Forearm and hand of a small robot that spars and carries light things. The elbow servo sits inside the forearm and moves with it.

Positions along the forearm count from the elbow axis toward the fingers:
- Servo case: from -10 to 30 mm, 20 mm thick, end faces 40.5 mm apart. Both end faces have pilot holes for 2 mm screws: two at 20.5 mm, 7 mm either side of the middle, and one at 27.5 mm.
- A 20 mm horn turns on the axis, 1.25 mm off each end face.
- The upper arm's bracket, 26 mm wide, passes 18 to 23 mm from the axis and swings 90 degrees each way.

It must hook or push 50 g, read as a hand with fingers and thumb, and stay straight if the elbow stalls at 1.67 N m with the fingertips blocked. One shape for left and right; 4,000 a year.

I fold forearm, palm and fingers from one piece of 1 mm 5052-H32 aluminium, laser-cut and bent, so there is no wrist joint to work loose. Two sides, 40.7 mm apart, straddle the servo and take three screws each. They begin 13 mm from the axis, clear of the 10 mm radius of the horns. Each side also has two holes at 28.5 mm that meet no pilot hole in the case; they do nothing and should be left out.

Each side runs on into a thumb with a round tip. The palm bends twice by 45 degrees into four fingers, a hook that ends 80 mm from the elbow. The hand is symmetrical, so it fits either arm.

With the fingertips blocked, a stall pushes with 1.67 / 0.08 = 21 N. The weakest place is where the sides end, 49 mm from the elbow, and the palm carries on alone with about 35 mm of width. There the stress is 21 x 31 / (35 / 6) = 112 MPa, well below the yield of 193.

The part in FreeCAD (millimetres):

```python
"""Hand. Back of the hand on z = 0, y from the elbow axis to the fingers."""

import math
import FreeCAD as App
import Part
from FreeCAD import Vector

SHEET = 1
BEND_R = 1
KNUCKLE = SHEET + BEND_R  # what a square bend takes from each outside size
RELIEF = 1.2
CORNER_R = 1
SCREW_HOLE = 2.2  # clears M2 and the 2 mm self-tapping screws
SERVO_H = 40.5
SERVO_FACE = SERVO_H / 2
HORN_R = 7  # from the case's middle to the pilot holes on either side, as far as the horn's own screws lie from the axis
MOUNT_NEAR, MOUNT_FAR = 20.5, 27.5  # rows of pilot holes in both faces of the case
TRIANGLE = [(MOUNT_NEAR, -HORN_R), (MOUNT_NEAR, HORN_R), (MOUNT_FAR, 0)]
FORK_PLAY = 0.1  # at each ear of a fork; the screws draw it in
CASE_FORK = SERVO_FACE + FORK_PLAY
PALM_X = 11.25
WRIST, PALM_TOP, THUMB_HEEL, KNUCKLES = 13, 28, 49, 66  # all from the elbow axis
THUMB_W, THUMB_TIP, THUMB_FORK, HAND_HALF = 8, 60.5, 45, 10.5
FINGER_BEND, FINGER_L, FINGERTIP_L = 45, 17, 8
FINGER_GAP, FINGER_PITCH = 5.5, 11
PALM_WINDOW = [(-6.5, 33), (6.5, 33), (9, 41), (0, 51), (-9, 41)]
PALM_EYE = (6, 9, 58.5)


def fold(edge, angle, *spans):
    """Gives an upward bend along each span of the edge, and the placement of the flange beyond.

    The edge is a placement with x along the edge and y pointing off it.
    """
    centre, axis = Vector(0, 0, KNUCKLE), Vector(1, 0, 0)
    bends = []
    for start, end in spans:
        corners = [(start, 0, 0), (end, 0, 0), (end, 0, SHEET), (start, 0, SHEET), (start, 0, 0)]
        section = Part.Face(Part.makePolygon([Vector(*p) for p in corners]))
        bends.append(section.revolve(centre, axis, angle).transformed(edge.toMatrix()))
    return bends, edge * App.Placement(Vector(), App.Rotation(axis, angle), centre)


def flat(edges):
    """A piece of sheet on z = 0 within the edges."""
    return Part.Face(Part.Wire(edges)).extrude(Vector(0, 0, SHEET))


def outline(*corners):
    """A polygon of sheet; a third number rounds that corner."""
    points = [Vector(c[0], c[1], 0) for c in corners]
    starts, ends, arcs = [], [], []
    for i, corner in enumerate(corners):
        p = points[i]
        if len(corner) > 2:
            radius = corner[2]
            a = (points[i - 1] - p).normalize()
            b = (points[(i + 1) % len(points)] - p).normalize()
            half = a.getAngle(b) / 2
            start = p + a * (radius / math.tan(half))
            end = p + b * (radius / math.tan(half))
            middle = p + (a + b).normalize() * (radius / math.sin(half) - radius)
            arcs.append(Part.Arc(start, middle, end).toShape())
        else:
            start = end = p
            arcs.append(None)
        starts.append(start)
        ends.append(end)
    edges = []
    for i, arc in enumerate(arcs):
        edges.append(Part.makeLine(ends[i - 1], starts[i]))
        if arc:
            edges.append(arc)
    return flat(edges)


def mirrored(half):
    """The corners of one half, followed by those of the other."""
    return [*half, *[(-x, *rest) for x, *rest in reversed(half)]]


def finger_gaps(y, length):
    """Rounded slots between the fingers, with their middles at y."""
    return [outline(*[(g + i * FINGER_GAP / 2, y + j * length / 2, CORNER_R)
                      for i, j in ((-1, -1), (1, -1), (1, 1), (-1, 1))]) for g in gaps]


x, base = CASE_FORK - BEND_R, PALM_X - KNUCKLE
gaps = [k * FINGER_PITCH for k in (-1, 0, 1)]
cuts = [-x, *[g + s * FINGER_GAP / 2 for g in gaps for s in (-1, 1)], x]
fingers = list(zip(cuts[::2], cuts[1::2]))
inner, fork = base + HAND_HALF, base + HAND_HALF - THUMB_W

# Palm
window = outline(*[(*p, CORNER_R) for p in PALM_WINDOW])
eye_r = PALM_EYE[0] / 2
low = PALM_EYE[2] - PALM_EYE[1] / 2 + eye_r
high = PALM_EYE[2] + PALM_EYE[1] / 2 - eye_r
eye = flat([
    Part.makeLine(Vector(eye_r, low, 0), Vector(eye_r, high, 0)),
    Part.Arc(Vector(eye_r, high, 0), Vector(0, high + eye_r, 0), Vector(-eye_r, high, 0)).toShape(),
    Part.makeLine(Vector(-eye_r, high, 0), Vector(-eye_r, low, 0)),
    Part.Arc(Vector(-eye_r, low, 0), Vector(0, low - eye_r, 0), Vector(eye_r, low, 0)).toShape(),
])
palm = outline(*mirrored([(x, PALM_TOP), (x, KNUCKLES)])).cut([window, eye])

# Sides, each with a thumb
side = [(PALM_TOP, 0), (PALM_TOP, 1), (PALM_TOP - RELIEF, 1), (PALM_TOP - RELIEF, base - HAND_HALF), (WRIST, base - HAND_HALF, 2), (WRIST, inner, 2),
        (THUMB_TIP - THUMB_W / 2, inner), (THUMB_TIP - THUMB_W / 2, fork), (THUMB_FORK, fork, CORNER_R), (THUMB_FORK, fork - 3, CORNER_R),
        (THUMB_HEEL, 3.5, CORNER_R), (THUMB_HEEL, 0)]
sides = []
for s in (1, -1):
    side_edge = App.Placement(Vector(s * x, 0, 0), App.Rotation(Vector(0, 0, 1), -s * 90))
    side_bends, side_plane = fold(side_edge, 90, sorted((-s * PALM_TOP, -s * THUMB_HEEL)))
    thumb_top = Vector(-s * (THUMB_TIP - THUMB_W / 2), inner, 0)
    thumb_bottom = Vector(-s * (THUMB_TIP - THUMB_W / 2), fork, 0)
    thumb = flat([
        Part.Arc(thumb_top, Vector(-s * THUMB_TIP, inner - THUMB_W / 2, 0), thumb_bottom).toShape(),
        Part.makeLine(thumb_bottom, thumb_top),
    ])
    # The last two, at 28.5, line up with none of the case's pilot holes and take no screw
    holes = [Part.makeCylinder(SCREW_HOLE / 2, SHEET, Vector(-s * a, base + b, 0))
             for a, b in [*TRIANGLE, (MOUNT_FAR + 1, 1 - HORN_R), (MOUNT_FAR + 1, HORN_R - 1)]]
    flange = outline(*[(-s * along, *rest) for along, *rest in side]).fuse(thumb).cut(holes)
    sides += [*side_bends, flange.transformed(side_plane.toMatrix())]

# Fingers
knuckle_edge = App.Placement(Vector(0, KNUCKLES, 0), App.Rotation())
knuckle_bends, first = fold(knuckle_edge, FINGER_BEND, (-x, x))
finger_flat = outline(*mirrored([(x, 0), (x, FINGER_L)]))
finger_flat = finger_flat.cut(finger_gaps(FINGER_L, 2 * (FINGER_L - 2.6)))  # the gaps begin clear of the knuckle's bend
finger_flat = finger_flat.transformed(first.toMatrix())

tip_edge = first * App.Placement(Vector(0, FINGER_L, 0), App.Rotation())
tip_bends, second = fold(tip_edge, FINGER_BEND, *fingers)
fingertips = outline(*mirrored([(x, 0), (x, FINGERTIP_L, 2)]))
fingertips = fingertips.cut(finger_gaps(0, 2 * (FINGERTIP_L - 3)))
fingertips = fingertips.transformed(second.toMatrix())

hand = palm.multiFuse([*sides, *knuckle_bends, finger_flat, *tip_bends, fingertips])

result = hand.removeSplitter()
Part.show(result)
```
